In a sprung armchair seat, eight elastic straps cross on top of a wooden box 415 mm long and 478 mm wide, with rails 25 mm wide, and leave openings of 40 x 40 mm between them. A layer is wanted between these straps and the soft foam cushion glued on above, to keep the foam out of the openings and off the moving webbing while a sitter of up to 110 kg settles. It must follow the straps as they stretch, nobody sees it, and 2,000 chairs a year need one each.

Foam pressed into 40 mm openings would be chafed by the straps each time someone sits down. A thin cloth bridges the openings, bends with the webbing and gives the glue an even surface. I choose polypropylene cloth, 1 mm thick, as it is cheap and out of sight.

The outline is a plain rectangle of 409 x 472 mm, die-cut in stacks. It ends 3 mm inside the box on every side, so no edge hangs over to show as a ridge under the seat's outer cloth, and still laps the rails by 22 mm, enough for staples.

CAD program (CadQuery, mm):

```python
"""Strap cover."""

import cadquery as cq

HALF = 239  # half width of the seat box and the back frame
CLOTH = 1  # one thickness for suede, webbing and nonwoven
FRONT_X = -270
REAR_X = 145
STRAP_INSET = 3

result = (
    cq.Workplane("XY")
    .moveTo((FRONT_X + REAR_X) / 2, 0)
    .rect(REAR_X - FRONT_X - 2 * STRAP_INSET, 2 * (HALF - STRAP_INSET))
    .extrude(CLOTH)
)
```
